- The floor of a small drain box that hangs through the rear panel of a cabinet, and by which the box is carried.
- Datum: x across, y forward from the cabinet's rear plane, z up from the brackets' tops.
- Brackets: one each side, x = ±113 to ±159, y = 6 to 74, with M5 threads at x = ±133, y = 20.35 and 60.35. Uprights stand beyond x = ±159.
- Rear panel: fills y = 0 to 6.35 on both sides of the box.
- Walls, 6.35 mm polypropylene, lower edges at z = 4.85: ends with outer faces at x = -113 and 78; front wall y = 67.65 to 74; partition y = -3 to 3.35. The rear wall, y = -66 to -59.65, covers the floor's edge and has a groove 1.5 deep for it.
- Drain pipe: polypropylene, 42.2 mm outside, centred at (5, 45), going down. No puddle may stay round it.
- Load: about 5 kg with the box brimful. Must be watertight.
- 150 a year.

Walls and pipe are polypropylene and their joints must be watertight, so the floor is polypropylene too, 6.35 mm sheet, hot-gas welded to them. It is routed flat in one piece with the ears that carry the box.

The ears reach x = ±150, over the brackets and 9 mm short of the uprights. They begin at y = 8.35, 2 mm clear of the rear panel. The box's middle lies at y = 4, behind that edge, so it wants to tip backward; four screws hold it down. Their 6.5 mm holes leave play for the brackets' welds.

Grooves 1.5 mm deep take both ends, the partition and the front wall, and locate them for the welder. The rear edge stops at y = -61.15, so that it enters the rear wall's groove. The pipe's hole is 42.3 mm: the pipe slides up flush with the floor's top and is welded all round from below, which leaves neither rim nor bead above to hold water.

The model, in CadQuery:

```python
"""Lower box floor."""

import cadquery as cq

REBATE, DADO_PLAY, ROUTED_R = 1.5, 0.1, 2.5  # polypropylene sheets are housed in each other before they are welded
REAR_T = 6.35
TAB_W = 68
BOX_X = (-113, 78)
BOX_Y = (-66, 74)
BOX_T = 6.35
BOX_EAR = 150
BOX_SCREWS = [(x, REAR_T + TAB_W / 2 + y) for x in (-133, 133) for y in (-20, 20)]
WEIR_Y = -3
DRAIN_PIPE = (42.2, 3.6)
TAIL_AT = (5, 45)


def dado(start, t=BOX_T):
    return start - DADO_PLAY, start + t + DADO_PLAY


def rebates(span):
    """For a wall at each end of the span."""
    return (span[0], span[0] + BOX_T), (span[1] - BOX_T, span[1])


def grown(span, by=REBATE):
    return span[0] - by, span[1] + by


BOX_IN_Y = grown(BOX_Y, -BOX_T)
BOX_FLOOR_HOUSINGS = [
    *[(dado(x), BOX_Y) for x, _ in rebates(BOX_X)],
    *[(grown(BOX_X, -BOX_T / 2), ys) for ys in (dado(WEIR_Y), rebates(BOX_Y)[1])],
]

(x0, x1), y0, y1, ear = BOX_X, BOX_IN_Y[0] - REBATE, BOX_Y[1], REAR_T + 2

floor = (
    cq.Workplane("XY")
    .polyline([
        (x0, y0), (x1, y0), (x1, ear), (BOX_EAR, ear),
        (BOX_EAR, y1), (-BOX_EAR, y1), (-BOX_EAR, ear), (x0, ear),
    ])
    .close()
    .extrude(BOX_T)
)
floor = (
    floor.edges("|Z")
    .edges(cq.selectors.BoxSelector((x0 - 1, ear - 1, -1), (x1 + 1, ear + 1, BOX_T + 1)))
    .fillet(ROUTED_R)
)
floor = floor.edges("|Z").edges("<X or >X").fillet(3)

for xs, ys in BOX_FLOOR_HOUSINGS:
    floor = floor.cut(
        cq.Workplane("XY", origin=(xs[0], ys[0], BOX_T - REBATE))
        .box(xs[1] - xs[0], ys[1] - ys[0], 2 * REBATE, centered=False)
    )

screws = cq.Workplane("XY").pushPoints(BOX_SCREWS).circle(6.5 / 2).extrude(BOX_T)
drain = cq.Workplane("XY").center(*TAIL_AT).circle((DRAIN_PIPE[0] + 0.1) / 2).extrude(BOX_T)

result = floor.cut(screws).cut(drain)
```
